The right tail fin of a drone needs its moving surface, which steers in both pitch and yaw. It turns 25 degrees each way on a fixed 2 mm steel rod.

Measure outboard from the fin's root, and aft from the rod. Ribs stop the surface at 25 and 301 mm. The fin is 9.4 mm thick at the rod inboard and 8.0 mm outboard, and its skins end 4.5 mm ahead of the rod. The fin's trailing edge lies 37 mm aft.

Two fixed lugs carry the rod at 66 and 180 mm. They are 2 mm thick, with eyes of 2.8 mm radius. A 1.5 mm thick horn stands upright through the surface at 74 mm, reaching 12 mm aft. The servo can put 0.8 N m into it.

The surface may warm by 40 °C in the sun, and must be light. We build 100 a year.

A round nose about the rod keeps the gap to the fin constant at every angle. Its radius falls from about 4.4 to 3.7 mm, 0.3 mm inside the fin's surface. Two flat faces run back to an edge 1.8 mm thick.

The surface is hollow behind its nose, with 0.9 mm walls, but solid from 62 to 78 mm. There the horn is bonded into a 1.8 mm slot and brings in the servo's torque. Such a thin-walled hollow suits printing; I print it standing on end in ASA.

Heat decides the fits. The 234 mm outboard of the first lug grow by 234 x 0.00009 x 40 = 0.8 mm. So the slot at 66 mm has only 0.2 mm of play a side and fixes the surface along the span, close to the horn. The slot at 180 mm and both ends have 1.2 mm. The bore for the rod is 2.3 mm.

The part in CadQuery (millimetres):

```python
"""Right ruddervator. x runs aft from the leading edge at the fin's root, so the rod lies at x = 140, z = 0; y runs outboard from the root."""

import math
import cadquery as cq

SKIN = 0.9


class FIN:
    span = 304
    lead = (0, 84)
    trail = (177, 177)
    thick = 0.11
    camber = 0
    flap = (25, 301)
    hinge = (140, 0)
    bay = (25, 85)
    lugs = (66, 180)


HINGE_D = 2
FLAP_PLAY = 1.2
FLAP_WALL = 0.9
HINGE_LUG_T = 2
HINGE_EYE = 2.8
LINK = 58
SERVO_DROP = 1.6
ARM_INSET = 11
HORN_T = 1.5


def slab(x0, x1, y0, y1, z0, z1):
    return cq.Workplane("XY", origin=(x0, y0, z0)).box(x1 - x0, y1 - y0, z1 - z0, centered=False)


def edges_at(panel, y):
    share = y / panel.span
    return [a + (b - a) * share for a, b in (panel.lead, panel.trail)]


def foil_point(panel, y, u, side, grow=0):
    """A point of the four-digit NACA section at share u of the chord, on the upper (1) or lower (-1) side, grow outside the skin."""
    lead, trail = edges_at(panel, y)
    chord = trail - lead - 2 * SKIN

    def inside(u):
        half = 5 * (panel.thick - 2 * SKIN / chord) * (0.2969 * math.sqrt(u) - 0.126 * u - 0.3516 * u ** 2 + 0.2843 * u ** 3 - 0.1036 * u ** 4)
        mean = panel.camber * (1 - ((u - 0.4) / (0.4 if u < 0.4 else 0.6)) ** 2)
        return cq.Vector(lead + SKIN + chord * u, y, chord * (mean + side * half))

    along = (inside(u + 1e-4) - inside(u - 1e-4)).normalized() if u else cq.Vector(0, 0, side)
    return inside(u) + cq.Vector(-along.z, 0, along.x) * (side * (SKIN + grow))


def height(panel, x, y, side, grow=0):
    lead, trail = edges_at(panel, y)
    return foil_point(panel, y, (x - lead - SKIN) / (trail - lead - 2 * SKIN), side, grow).z


def servo_place(panel):
    """The servo's output axis, in the plane of its arm."""
    return cq.Vector(panel.hinge[0] - LINK, panel.bay[1] - ARM_INSET, panel.hinge[1] - SERVO_DROP)


def nose_radius(panel, y):
    x = panel.hinge[0]
    return (height(panel, x, y, 1) - height(panel, x, y, -1)) / 2 - 0.3


def flap_section(panel, y, inside=False):
    """A round nose about the hinge and two flat faces; or the room behind the nose."""
    (x, z), r, trail = panel.hinge, nose_radius(panel, y), edges_at(panel, y)[1]
    face = lambda side, a: z + side * r + (side * SKIN - z - side * r) * (a - x) / (trail - x)
    section = cq.Workplane("XZ", origin=(0, y, 0))
    if inside:
        end = x + (trail - x) * (r - FLAP_WALL - 0.6) / (r - SKIN)
        corners = [(a, face(s, a) - s * FLAP_WALL) for a, s in ((x + 2.5, 1), (end, 1), (end, -1), (x + 2.5, -1))]
        return section.polyline(corners).close().val()
    return (
        section.moveTo(x, z - r)
        .lineTo(trail, -SKIN)
        .lineTo(trail, SKIN)
        .lineTo(x, z + r)
        .threePointArc((x - r, z), (x, z - r))
        .close()
        .val()
    )


def loft(sections):
    return cq.Workplane(obj=cq.Solid.makeLoft(sections, True))


panel = FIN

(x, z), start, end, horn = panel.hinge, panel.flap[0] + FLAP_PLAY, panel.flap[1] - FLAP_PLAY, servo_place(panel).y
surface = loft([flap_section(panel, y) for y in (start, end)])
for ends in ((start - 1, horn - 12), (horn + 4, end + 1)):  # solid at the horn and its lug
    surface = surface.cut(loft([flap_section(panel, y, True) for y in ends]))
surface = surface.cut(cq.Workplane("XZ", origin=(x, start - 1, z)).circle((HINGE_D + 0.3) / 2).extrude(-panel.span))
surface = surface.cut(slab(0, x + 12.2, horn - HORN_T / 2 - 0.15, horn + HORN_T / 2 + 0.15, -20, 20))
for y in panel.lugs:  # the lug at the horn holds it along the span; at the other it may grow with the heat
    half = HINGE_LUG_T / 2 + (0.2 if abs(y - horn) < 12 else FLAP_PLAY)
    surface = surface.cut(slab(0, x + HINGE_EYE + 0.5, y - half, y + half, -20, 20))

result = surface
```
